- One of two upright plates through which a pair of hydraulic cylinders lifts a patient; this is the right-hand one.
- Datum: the axis of the level cross pin, 10 mm in diameter, on which the cylinders push.
- Lift head: a steel block whose flat side takes this plate. That side lies 57 to 115 mm below the axis and reaches 34 mm ahead of it and at least 34 mm behind. The block is hollow within 15 mm ahead of and behind the axis.
- A load cell and its bolt heads fill the space between the plates up to 13 mm below the axis.
- A sheet bracket for the hood rests on the outer face; its two M4 screws sit 16 mm behind the axis, 22 and 34 mm below it.
- Upward load at the pin with the relief valve open: 740 N.
- 20 a year.

The pin has to pass over the load cell's bolts, so the plate stands well above the block it is fixed to. It is 68 mm wide at the block and tapers to a rounded top, 130 mm tall in all.

I laser it from 6 mm S355 and zinc-plate it. The load doesn't need that thickness: beside the pin hole about 140 mm² remain, and 740 N makes 5 MPa. The screws do. Three M6 countersinks are 3.4 mm deep and leave 2.6 mm of straight hole behind them, and the two M4 threads for the hood's bracket get a full 6 mm.

Countersunk heads also seat the plate without the play of a clearance hole. The screws sit 23 mm ahead of and behind the pin's axis, clear of the hollow in the block. The pin hole is reamed to 10.02 mm, a close fit on the pin.

The part in CadQuery (millimetres):

```python
"""Right cheek."""

import cadquery as cq

CLEAR = {3: 3.4, 4: 4.5, 5: 5.5, 6: 6.6, 8: 9, 10: 11, 12: 13}
RAIL_X = -444
HEAD_FRONT = -478
HEAD_Z = (730, 788)
CHEEK_T, CHEEK_REAR, CHEEK_SCREWS = 6, -410, [(-421, 770), (-421, 742), (-467, 756)]
PIN_Z = 845
PIN_D = 10
BRIDGE_FRONT = -435
BRIDGE_LOW = 804
BRIDGE_SCREWS = [(BRIDGE_FRONT + 7, BRIDGE_LOW + z) for z in (7, 19)]


def make_right_cheek():
    """x is rearward and y is up, with the pin's axis at (RAIL_X, PIN_Z), not at the origin; the low side of z is countersunk."""
    plate = (
        cq.Workplane("XY")
        .polyline([
            (HEAD_FRONT, HEAD_Z[0]),
            (CHEEK_REAR, HEAD_Z[0]),
            (CHEEK_REAR, HEAD_Z[1]),
            (RAIL_X + 12, PIN_Z + 15),
            (RAIL_X - 12, PIN_Z + 15),
            (HEAD_FRONT, HEAD_Z[1]),
        ])
        .close()
        .extrude(CHEEK_T)
    )
    plate = plate.edges("|Z and >>Y[2]").fillet(30)
    plate = plate.edges("|Z and >Y").fillet(14)
    plate = plate.edges("|Z and <Y").fillet(4)

    plate = (
        plate.faces(">Z").workplane(origin=(0, 0, 0))
        .pushPoints([(RAIL_X, PIN_Z)])
        .hole(PIN_D + 0.02)
    )
    plate = (
        plate.faces(">Z").workplane(origin=(0, 0, 0))
        .pushPoints(BRIDGE_SCREWS)
        .hole(4)
    )
    # seen from below, y runs the other way
    return (
        plate.faces("<Z").workplane(origin=(0, 0, 0))
        .pushPoints([(x, -y) for x, y in CHEEK_SCREWS])
        .cskHole(CLEAR[6], 2.24 * 6, 90)
    )


result = make_right_cheek()
```
